A sewer float carries a hinged measuring arm under its deck, and this part holds the arm up until the crew releases it from above with a finger or a pole. Take the hook's pivot as datum, looking along the arm: the 16 mm arm tube lies with its underside 45 mm below the pivot, guided by a fixed fork 18 mm wide. The pivot is a shoulder screw with a neck of 5.5 mm diameter and 3.2 mm length. A second one, 16 mm to the side at the same height, can limit the swing. A tension spring with 1 mm wire pulls from a fixed eye 40 mm to that side and 26 mm down; its other eye belongs 40 mm above the first. The arm presses down with 35 N, must not open the hook itself, and must latch again when it rises. Wet, silty service; one a year.

The arm must stay shut under its own weight, so the seat is an arc of 45 mm radius about the pivot. The load then points through the pivot and has no lever to open it.

I cut the hook from 3 mm stainless sheet, which leaves 0.2 mm of play under the screw heads. The shank is 10 mm wide beside the seat. With 35 N acting 14 mm from its middle, bending is about 10 MPa.

A curved slot round the second screw allows 24° of swing. The toe reaches 6 mm past the middle when shut. When open, it clears the tube by more than 3 mm, even with the tube against the fork. Below the toe, a ramp at about 45° lets the rising tube push the hook aside, and the spring shuts it again.

The release ring has a 24 mm bore and stands 53 mm out and 26 mm up, where a finger or pole can lift it.

The model, in CadQuery:

```python
"""Stow hook. A finger or a pole lifts its ring from above to drop the arm; the rising arm pushes its ramp aside, and the spring shuts it."""

import math

import cadquery as cq

TUBE_D = 16
NECK_D = 5.5
NECK_PLAY = 0.2
STOW_T, STOW_R, STOW_TOE, STOW_RAMP, STOW_SHANK, STOW_OPEN = 3, 45, 6, 21, 10, 24  # its seat is an arc about the pivot, so the arm can't pull it open
STOW_RING, STOW_RING_D, STOW_RING_BORE, STOW_STOP_R, STOW_BOSS_R = (53, 26), 32, 24, 16, 9
FORK_W = TUBE_D + 2
FORK_LEG = 8
FORK_TOP = -27
SPRING_HOLE = 3
SPRING_Y = 40
SPRING_Z = (-26, 14)


def corner(x, y):
    """Selects the upright edge nearest to (x, y)."""
    return cq.selectors.NearestToPointSelector((x, y, STOW_T / 2))


def outline(corners):
    """A plate through (x, y) or (x, y, corner radius)."""
    plate = cq.Workplane("XY").polyline([c[:2] for c in corners]).close().extrude(STOW_T)
    for c in corners:
        if len(c) > 2:
            plate = plate.edges("|Z").edges(corner(c[0], c[1])).fillet(c[2])
    return plate


def polar(radius, angle):
    """The point at a radius and an angle about the pivot."""
    return radius * math.cos(math.radians(angle)), radius * math.sin(math.radians(angle))


throat, back, boss, (ring_y, ring_z) = FORK_W / 2, FORK_W / 2 + STOW_SHANK, STOW_BOSS_R, STOW_RING
edge, under = STOW_STOP_R + 7, ring_z - STOW_RING_D / 2
hook = outline([(-STOW_TOE, 1 - STOW_R), (throat, 1 - STOW_R), (throat, FORK_TOP, 6), (-boss, -boss / 2, 6), (-boss, boss, 6), (ring_y - boss, ring_z + 3), (ring_y, under),
                (edge, under, 3), (edge, -boss, 6), (back, -STOW_R, 6), (throat + 3, -STOW_R - STOW_RAMP, 2), (-STOW_TOE, -STOW_R - 2, 2)])

# the seat
seat = (
    cq.Workplane("XY")
    .circle(STOW_R)
    .extrude(STOW_T)
    .intersect(
        cq.Workplane("XY")
        .center(throat - FORK_W, FORK_TOP - FORK_LEG - STOW_R / 2)
        .rect(2 * FORK_W, STOW_R)
        .extrude(STOW_T)
    )
)
ring = cq.Workplane("XY").moveTo(*STOW_RING).circle(STOW_RING_D / 2).extrude(STOW_T)
hook = hook.cut(seat).union(ring)
hook = hook.edges("|Z").edges(corner(throat, -STOW_R) + corner(ring_y - STOW_RING_D / 2, ring_z)).fillet(3)

holes = (
    cq.Workplane("XY")
    .circle((NECK_D + NECK_PLAY) / 2)
    .moveTo(*STOW_RING)
    .circle(STOW_RING_BORE / 2)
    .moveTo(SPRING_Y, SPRING_Z[1])
    .circle(SPRING_HOLE / 2)
    .extrude(STOW_T)
)
inner, outer = STOW_STOP_R - (NECK_D + NECK_PLAY) / 2, STOW_STOP_R + (NECK_D + NECK_PLAY) / 2
slot = (
    cq.Workplane("XY")
    .moveTo(outer, 0)
    .threePointArc(polar(outer, -STOW_OPEN / 2), polar(outer, -STOW_OPEN))
    .tangentArcPoint(polar(inner, -STOW_OPEN), relative=False)
    .threePointArc(polar(inner, -STOW_OPEN / 2), (inner, 0))
    .tangentArcPoint((outer, 0), relative=False)
    .close()
    .extrude(STOW_T)
)

result = hook.cut(holes).cut(slot)
```
